A 72 l hydraulic tank is a folded sheet wrap, open at both ends and below. This piece shuts one end.
- Wrap, inside: 364 wide, 311 high, upper corners R6.
- Floor: a flat plate, level with the wrap's lower edges.
- It must close both oil-tight, and stand level with the wrap's end.
- Pressure inside: up to 0.35 bar, set by the filler cap; warm oil that slops about on steep ground.
- The tank is welded by hand, with simple jigs.
- 50 a year.

The outline follows the wrap, so what is left to choose is the sheet and whether to stiffen it. I treat it as a plate held along all four edges: 0.36 × 0.035 MPa × (311 / 3)² gives about 135 MPa in 3 mm. In 2 mm it would be about 300, over what S235 yields at. So it is 3 mm, flat, with no flanges or beads to fold.

Under full pressure the middle bulges by some 3 mm, which harms nothing.

It sits inside the wrap and not against its end. The wrap then holds it square for tacking, and the seam runs round an outside corner that the welder can see. The upper corners are R6 like the wrap's, to keep the gap even. The lower ones are square and stand on the floor.

CAD program (CadQuery, mm):

```python
"""Oil tank end."""

import cadquery as cq

OIL_TANK = (640, 370, 314)
TANK_T = 3

_, length, h = OIL_TANK

result = (
    cq.Workplane("XY")
    .box(TANK_T, length - 2 * TANK_T, h - TANK_T, centered=(True, True, False))
    .edges("|X and >Z")
    .fillet(6)
)
```
